Two steel arms, one on each side of a robot, carry its drive wheels. They have to swing together, or the tall load above leans over. This part ties them to each other permanently.

- The arms are parallel plates, 8 mm thick, with inner faces 360 mm apart. Each has a 12.2 mm hole on the common line. The part should also set that distance.
- When the robot is about to tip, one arm twists against the other with 40 N m, and each end is bent with 14 N m.
- Under that torque the arms may turn against each other by 1° at most.
- Motors beside it leave a radius of 13 mm free round the line. Nothing may stand out past the arms' outer faces.
- Indoor air; 800 a year.

Stiffness decides the diameter. A 20 mm steel bar, 360 mm long, twists by 40,000 x 360 / (80,000 x 15,700) = 0.0115 rad, or 0.66°, at a shear stress of 25 MPa. It keeps 3 mm from the motors' free radius.

I cut it from bright bar and turn only the ends, down to 12 mm. The two shoulders, 360 mm apart, seat against the arms and set their distance, so the weld fixture need not. Each end is 7 mm long and stops 1 mm short of the arm's outer face, with a 0.5 mm chamfer to find the hole.

The ends are the bar's weakest section. If they carried everything, without help from a weld at the shoulder, 40 N m would give 118 MPa of shear and 14 N m about 83 MPa of bending, together some 220 MPa. S355 covers that and welds well; S235 would leave almost no margin.

A round end in a round hole passes no torque by itself; the welds must. One laid flush in the hole's mouth is at most 1.5 mm deep, chamfer included. Alone it would see 40,000 / (2π x 6.1² x 1.5) = 114 MPa of shear, with the bending on top, which is too much to trust to so thin a weld. So each shoulder needs a 2 mm fillet all round, against the arm's inner face. Its 1.4 mm throat takes the torque at 40,000 / (2π x 10² x 1.4) = 45 MPa and the bending at 32 MPa, and it stays 1 mm inside the free radius.

The model, in FreeCAD:

```python
"""Anti-roll bar. Welded between the two arms (the rockers), it makes them swing as one, so the tall load above cannot lean over. Its shoulders set their distance."""

import FreeCAD as App
import Part
from FreeCAD import Vector

LEAD_IN = 0.5
FLANGE_X = 196
FLANGE_T = 8
ROCKER_T = 8
ROCKER_X = FLANGE_X - FLANGE_T - ROCKER_T
ROLL_BAR_D = 20
ROLL_BAR_END_D = 12


def turned(*profile):
    """A body of revolution about z from (diameter, z) corners."""
    points = [Vector(d / 2, 0, z) for d, z in profile]
    face = Part.Face(Part.makePolygon(points + points[:1]))
    return face.revolve(Vector(0, 0, 0), Vector(0, 0, 1), 360)


end = ROCKER_X + ROCKER_T - 1
half = [(ROLL_BAR_D, ROCKER_X), (ROLL_BAR_END_D, ROCKER_X), (ROLL_BAR_END_D, end - LEAD_IN), (ROLL_BAR_END_D - 2 * LEAD_IN, end), (0, end)]

result = turned(*[(d, -z) for d, z in half[::-1]], *half)
Part.show(result)
```
